We need 20,000 a year of the plate that separates motor and gears in a small servo and holds both in line. Gear centres must stay within 0.02 mm.

Heights are from the motor's face, lengths from the output axis.
- Case: 40.3 x 20.2, its middle at 10.0. The aluminium case below has a rebate 0.8 deep, 0.5 in from its outside. The top cover joins at 3.4; four rebates in its walls, 1.1 deep, start 0.95 in from its outside. Four M2 screws pass at ±17.6, ±7.55 from the case's middle.
- Output, at 0: a bearing 6 x 10 x 2.5, underside at 3.7, loaded with 151 N; its outer ring turns with the output, so you hold the inner one. Below it a potentiometer, 9.6 square and 4.6 high, with a 4.0 pilot and 3.0 shaft, clamped by the head of a 1.7 x 4 tapping screw.
- Centre pin, at 10.8: a 4.0 bush, 1.5 long, top at 2.3. A 14.2 wheel turns here from 2.4 to 3.4 and goes in before its pin.
- Motor, at 19.2: 5.0 pilot, two M1.6 screws at ±5.5, a 3.84 pinion up to 3.7. Above it a 2.0 pin starts at 4.8, and a gear runs on a face at 7.45, with 7.0 of room around that support.

One piece has to hold three axes on two levels, with pockets on both sides. That suits a moulding in PA6-GF30. Moulding alone can't hold 0.02, so the bearing journal, pin seats, pilots and cover register get 0.15 of stock and are milled. PA6-GF30 grows by about 0.2% as it takes up moisture from room air. Over 10.8 that is 0.02, the whole tolerance, so the mouldings must be conditioned at 50% humidity before they are milled.

The bearing's inner ring slides on a 5.994 journal. The potentiometer's 4.02 pilot runs up through it and leaves 0.99 of wall. Bending there is 151 x 1.25 / 16.9 = 11 MPa. It is highest at the foot of the pedestal under the journal, 7.1 across with a flat: 151 x 2.95 / 29.3 = 15 MPa. Moist PA6-GF30 breaks at about 100.

Over the motor pinion stands a hood, 6.4 across at its foot, that carries the outer pin and opens toward the big wheel. The cap round that pin overlaps the wheel's edge by 0.43, so the wheel is lowered 0.55 off its axis and slid under. The pedestal's flat, 3.1 from the output axis, makes room for that.

A 0.7 lip drops into the case's rebate. Four lips on top, 1.0 high, locate the cover with 0.01 of play on each side.

CAD program (CadQuery, mm):

```python
"""Gear deck, drawn as milled. As moulded, its seats, register and thrust faces have 0.15 of stock.

The origin is the middle of the case's bottom: the motor's face is at z = 21.2, the output axis at x = -10.
"""

import math
import cadquery as cq

CASE_L = 40.3
CASE_W = 20.2
CASE_R = 1.0
UPPER_SEAM = 21.2
COVER_SEAM = 24.6
SEAM_EDGE = 0.15
DRAFT = 0.6
LEAD_IN, INSIDE_R, FLOOR_R = 0.3, 0.3, 0.2  # chamfers, and the mouldings' inside corners
RIM = 0.5
LIP_H, LIP_W, LIP_PLAY = 0.7, 0.8, 0.1
REGISTER_INSET, REGISTER_H, REGISTER_PLAY = 0.95, 1.0, 0.01
REGISTER_END = 3.6
SCREW_X, SCREW_Y = 17.6, 7.55
SCREW_CLEAR = 2.2
SCREW_BOSS_R = 2.0
CORNERS = [(sx, sy) for sx in (-1, 1) for sy in (-1, 1)]
SCREWS = [(sx * SCREW_X, sy * SCREW_Y) for sx, sy in CORNERS]
SHIFT = 0.4  # in modules
OUTPUT_CENTRES = 10.8  # of the last stage, which the output wheel's shift spreads


def centres(a, b):
    module, count_a, _ = a
    _, count_b, _ = b
    return module * (count_a + count_b) / 2


# module, count, shift
MOTOR_TEETH, WHEEL_1 = (0.3, 10, SHIFT), (0.3, 46, -SHIFT)  # module 0.3 is the finest hob


def tip_r(teeth):
    module, count, shift = teeth
    return module * (count / 2 + 1 + shift)


OUTPUT_X = -10.0
CENTRE_X = OUTPUT_X + OUTPUT_CENTRES
MOTOR_X = CENTRE_X + centres(MOTOR_TEETH, WHEEL_1)  # the outer pin stands over the motor
PIN_SEAT = 1.98
OUTER_PIN_L = 9.8
PIN_TOP = 35.8
GEAR_EDGE = 0.1
OUTPUT_Z, OUTPUT_H = 26.5, 4.0
DECK_BUSH_TOP = 23.5
POST_TOP = 28.65
BUSH_D = 4.0
BUSH_SEAT = 3.96
DECK_BUSH_H = 1.5
LOWER_BEARING_BORE, LOWER_BEARING_WIDTH = 6, 2.5
LOWER_BEARING_Z = 24.9
JOURNAL_PLAY = 0.006
RING_RELIEF = 0.2  # keeps a shoulder off the bearing's other ring
COVER_WALL = 1.1
BUSH_WALL = 1.1
GEAR_ROOM = 0.3
DECK_FLOOR = 23.2
POST_D, HOOD_BORE, HOOD_CAP_D, HOOD_CEILING = 6.4, 4.2, 3.5, 25.1
PEDESTAL_D, PEDESTAL_FLAT = 7.1, 3.1  # the flat's distance from the axis
NEST_WALL, NEST_H = 1.0, 2.5
PILOT_PLAY = 0.02  # of motor and potentiometer in their milled pilots; the first mesh bears 0.07 of approach
END_WALL = 1.8
REBATE_R = 1.6
MOTOR_PILOT_D = 5.0
MOTOR_PILOT_H = 0.8
MOTOR_PILOT_TOP = UPPER_SEAM + MOTOR_PILOT_H + RING_RELIEF
MOTOR_SCREW_Y = 5.5
MOTOR_SCREW_CLEAR = 1.8
POT_W = 9.6
POT_H = 4.6
POT_PILOT_D = 4.0
POT_SCREW_PILOT = 1.4
POT_BOSS_D = 3.8
POT_SCREW_X, POT_SCREW_Y = OUTPUT_X + (POT_W + POT_BOSS_D) / 2, 3.2
POT_NIP = 0.15  # the boss is short by this, so that the screw's head always clamps the potentiometer


def case_outline(inset=0.0, radius=CASE_R):
    return cq.Sketch().rect(CASE_L - 2 * inset, CASE_W - 2 * inset).vertices().fillet(radius)


def corner_pads(reach, z0, z1, radius=None):
    """The corners of the case, to reach past each screw's axis."""
    side = 8.0
    return (
        cq.Workplane("XY", origin=(0, 0, z0))
        .pushPoints([(sx * (SCREW_X - reach + side / 2), sy * (SCREW_Y - reach + side / 2)) for sx, sy in CORNERS])
        .rect(side, side)
        .extrude(z1 - z0)
        .edges("|Z")
        .fillet(radius or reach)
    )


def room(length, width, reach, z0, z1):
    """The inside of a case piece, between its walls and its screw bosses."""
    return (
        cq.Workplane("XY", origin=(0, 0, z0))
        .rect(length, width)
        .extrude(z1 - z0)
        .cut(corner_pads(reach, z0, z1))
        .edges("|Z")
        .filter(
            lambda e: math.isclose(abs(e.Center().x), length / 2, abs_tol=1e-5)
            or math.isclose(abs(e.Center().y), width / 2, abs_tol=1e-5)
        )
        .fillet(INSIDE_R)
    )


def post(x, y, d, z0, z1, angle=DRAFT):
    """A round boss or core pin, d across at z0, that narrows toward z1."""
    height = abs(z1 - z0)
    base, axis = cq.Vector(x, y, z0), cq.Vector(0, 0, z1 - z0)
    if angle:
        end = d / 2 - height * math.tan(math.radians(angle))
        return cq.Workplane(obj=cq.Solid.makeCone(d / 2, end, height, base, axis))
    return cq.Workplane(obj=cq.Solid.makeCylinder(d / 2, height, base, axis))


def spigot():
    """The lip by which the deck stands in the rebate of the case below."""
    z0 = UPPER_SEAM - LIP_H
    return (
        cq.Workplane("XY", origin=(0, 0, z0))
        .placeSketch(case_outline(RIM + LIP_PLAY, REBATE_R))
        .extrude(LIP_H)
        .cut(room(CASE_L - 2 * END_WALL, CASE_W - 2 * (RIM + LIP_PLAY + LIP_W), SCREW_BOSS_R, z0, UPPER_SEAM))
    )


def deck_hollows(stock=0.0):
    """What the deck's underside opens: the motor's pilot under its pinion's hood, and the potentiometer's pilot through the pedestal."""
    hollows = post(MOTOR_X, 0, HOOD_BORE + 0.1, UPPER_SEAM, HOOD_CEILING)
    for x, d, top in ((MOTOR_X, MOTOR_PILOT_D, MOTOR_PILOT_TOP), (OUTPUT_X, POT_PILOT_D, LOWER_BEARING_Z + LOWER_BEARING_WIDTH)):
        hollows = hollows.union(post(x, 0, d + PILOT_PLAY - 2 * stock, UPPER_SEAM, top, 0))
        hollows = hollows.union(post(x, 0, d + PILOT_PLAY + 2 * LEAD_IN, UPPER_SEAM, UPPER_SEAM + LEAD_IN + stock, 45))
    return hollows.union(post(POT_SCREW_X, POT_SCREW_Y, POT_SCREW_PILOT, UPPER_SEAM - POT_H, UPPER_SEAM + 0.5, 0))


stock = 0.0

lip_inset = COVER_WALL + LIP_PLAY
inside_l, inside_w = CASE_L - 2 * (lip_inset + LIP_W), CASE_W - 2 * (lip_inset + LIP_W)
tray = room(inside_l, inside_w, SCREW_BOSS_R, DECK_FLOOR, COVER_SEAM).faces("<Z").edges().fillet(FLOOR_R)

# carries the outer pin over the motor pinion, and opens toward gear 1
hood = (
    post(MOTOR_X, 0, POST_D, DECK_FLOOR, POST_TOP + stock)
    .cut(post(CENTRE_X, 0, 2 * (tip_r(WHEEL_1) + GEAR_ROOM + 0.1), OUTPUT_Z + OUTPUT_H, DECK_FLOOR))
    .union(post(MOTOR_X, 0, HOOD_CAP_D, HOOD_CEILING, POST_TOP + stock))
    .cut(post(MOTOR_X, 0, PIN_SEAT - 2 * stock, PIN_TOP - OUTER_PIN_L + stock, POST_TOP + stock, 0))
)

# carries the lower bearing; flat on the side of gear 1
pedestal = (
    post(OUTPUT_X, 0, PEDESTAL_D, DECK_FLOOR, LOWER_BEARING_Z + stock)
    .union(post(OUTPUT_X, 0, LOWER_BEARING_BORE - JOURNAL_PLAY + 2 * stock, LOWER_BEARING_Z, LOWER_BEARING_Z + LOWER_BEARING_WIDTH, 0))
    .faces(">Z")
    .edges()
    .chamfer(RING_RELIEF + stock)
    .cut(
        cq.Workplane("XY")
        .box(PEDESTAL_D, PEDESTAL_D, 4 * OUTPUT_H, centered=(False, True, True))
        .rotate((0, 0, 0), (0, 1, 0), -DRAFT)
        .translate((OUTPUT_X + PEDESTAL_FLAT, 0, DECK_FLOOR))
    )
)

# the top cover's register
lips = (
    cq.Workplane("XY", origin=(0, 0, COVER_SEAM))
    .placeSketch(case_outline(REGISTER_INSET + REGISTER_PLAY - stock))
    .extrude(REGISTER_H)
    .faces(">Z")
    .edges()
    .chamfer(LEAD_IN + stock)
    .cut(cq.Workplane("XY", origin=(0, 0, COVER_SEAM)).rect(inside_l, inside_w).extrude(REGISTER_H))
    .cut(corner_pads(REGISTER_END + LIP_PLAY, COVER_SEAM, COVER_SEAM + REGISTER_H, INSIDE_R))
)

deck = (
    cq.Workplane("XY", origin=(0, 0, UPPER_SEAM))
    .placeSketch(case_outline())
    .extrude(COVER_SEAM - UPPER_SEAM, taper=DRAFT)
    .faces(">Z")
    .edges()
    .chamfer(SEAM_EDGE)
    .cut(tray)
    .union(spigot())
    .union(lips)
    .union(hood)
    .union(pedestal)
)

# seat of the centre pin's bush
deck = deck.union(post(CENTRE_X, 0, BUSH_D + 2 * BUSH_WALL, DECK_FLOOR, DECK_BUSH_TOP - GEAR_EDGE)).cut(
    post(CENTRE_X, 0, BUSH_SEAT - 2 * stock, DECK_BUSH_TOP - DECK_BUSH_H + stock, DECK_BUSH_TOP, 0)
)

# nest and screw boss of the potentiometer
nest_w = POT_W + 2 * (LIP_PLAY + NEST_WALL)
nest_block = (
    cq.Workplane("XY", origin=(OUTPUT_X, 0, UPPER_SEAM - NEST_H))
    .rect(nest_w, nest_w)
    .extrude(NEST_H)
    .edges("|Z")
    .fillet(NEST_WALL)
)
nest = (
    cq.Workplane("XY", origin=(OUTPUT_X, 0, UPPER_SEAM - POT_H))
    .rect(POT_W + 3 * LIP_PLAY, POT_W + 3 * LIP_PLAY)
    .extrude(POT_H, taper=DRAFT)
)
deck = (
    deck.union(nest_block)
    .union(post(POT_SCREW_X, POT_SCREW_Y, POT_BOSS_D, UPPER_SEAM, UPPER_SEAM - POT_H + POT_NIP))
    .cut(nest)
    .cut(deck_hollows(stock))
)

screw_holes = cq.Workplane("XY").pushPoints(SCREWS).circle(SCREW_CLEAR / 2).extrude(COVER_SEAM)
motor_screw_holes = (
    cq.Workplane("XY")
    .pushPoints([(MOTOR_X, s * MOTOR_SCREW_Y) for s in (-1, 1)])
    .circle(MOTOR_SCREW_CLEAR / 2)
    .extrude(DECK_FLOOR)
)
deck = deck.cut(screw_holes).cut(motor_screw_holes)

result = deck
```
